At the end of a robot arm, a push button for guiding by hand and a socket for tool signals need a small hood on the side of a round housing.

Heights from the housing's lower end:

- The housing is 95 mm across. A rubber band covers it up to 12 mm, and the tool flange begins at 55.5 mm; both must stay free.
- Two M3 threads, 7.5 mm deep, lie 12 mm either side of the middle at 35.5 mm height. A 13 mm cable hole lies between them.
- Button and socket each have an M8 x 0.5 shank, 8 mm long, with a nut 2 mm high. The button faces sideways, for the thumb. The socket faces down, away from the weld; it goes in from inside the hood, and its nut lies outside.
- Keep within 80 mm of the housing's axis.
- Pushed by hand, with light pulls on the socket's cable.
- 60 a year.

A thin hood with openings in three directions would need slides in a mould, and 60 a year won't pay for one. So it is sintered from PA12 powder, which needs no tool and no supports.

The hood runs from 17 to 54 mm, which leaves 5 mm to the band and 1.5 mm to the flange. It is 102 mm wide, rounded in front at 70 mm from the axis, and cut out at 95 mm to sit on the housing.

Walls are 2.5 mm. With a 2 mm nut, behind the wall for the button and outside it for the socket, that uses 4.5 of the shank's 8 mm. The button's hole, 8.2 mm, is in the side wall, where the housing curves away and leaves about 17 mm of depth. The socket's hole is in the lower wall.

Two solid bosses reach from the front down to the housing, so the screws press on plastic that is backed by metal. Their heads sit 14 mm above the housing in deep holes, which lets an M3 x 20 engage 6 mm. Outer edges are rounded for the hand. The two upright ones at the back, which would otherwise be sharp, have a 2 mm radius.

The cavity starts 2.5 mm further forward than the hood, which leaves an end wall at the back of each side. Without it, each side wall would leave a slit 1 mm wide and 32 mm high beside the housing, which would let welding dust in to the cable hole.

The part in CadQuery (millimetres):

```python
"""Tool pod. A hood on the tool housing, for the free-drive button and the tool socket."""

import math
import cadquery as cq

CLEARANCE = {3: 3.4, 4: 4.5, 5: 5.5, 6: 6.6, 8: 9.0}
CAP_WALL = 2.5
STACK_GRIP = 14  # what an M3 x 20 clamps: the boss between its head and the housing
PORT_R = 96 / 2 - 0.5  # the radius of the housing that it sits on
TOOL_L = 55.5
POD_W, POD_H, POD_FROM, POD_L, POD_SCREW_Y, POD_SCREW_Z = 102, 70, 17, 37, 12, 35.5

POD_SCREW_X = math.sqrt(PORT_R**2 - POD_SCREW_Y**2)
POD_SOCKET = (54, 24, POD_FROM)
POD_BUTTON = (33, POD_W / 2, POD_SCREW_Z)


def hood(wall):
    r, y = POD_H - wall, POD_W / 2 - wall
    back = 2 + wall  # the cavity starts further forward, so an end wall closes each side against the housing
    corner = math.sqrt(r**2 - y**2)
    return (
        cq.Workplane("XY", origin=(0, 0, POD_FROM + wall))
        .moveTo(back, -y)
        .lineTo(corner, -y)
        .threePointArc((r, 0), (corner, y))
        .lineTo(back, y)
        .close()
        .extrude(POD_L - 2 * wall)
        .edges("|Z")
        .edges(">X")
        .fillet(8 - wall)
    )


def screw_rods(d, low, high):
    """A rod on each screw's axis, with its levels measured outwards from the housing."""
    return (
        cq.Workplane("YZ", origin=(POD_SCREW_X + low, 0, POD_SCREW_Z))
        .pushPoints([(-POD_SCREW_Y, 0), (POD_SCREW_Y, 0)])
        .circle(d / 2)
        .extrude(high - low)
    )


result = (
    hood(0)
    .edges("(not |Z) or <X")  # the top, the bottom and the two outer edges at the back
    .fillet(2)
    .cut(hood(CAP_WALL))
    .union(screw_rods(9, -4, POD_H - PORT_R - 0.5))
    .cut(screw_rods(CLEARANCE[3], -5, STACK_GRIP))
    .cut(screw_rods(6.2, STACK_GRIP, POD_H))
    .cut(cq.Workplane("XY").circle(PORT_R).extrude(TOOL_L))
    .cut(cq.Workplane("XY", origin=POD_SOCKET).circle(8.2 / 2).extrude(CAP_WALL))
    .cut(cq.Workplane("XZ", origin=POD_BUTTON).circle(8.2 / 2).extrude(CAP_WALL))
)
```
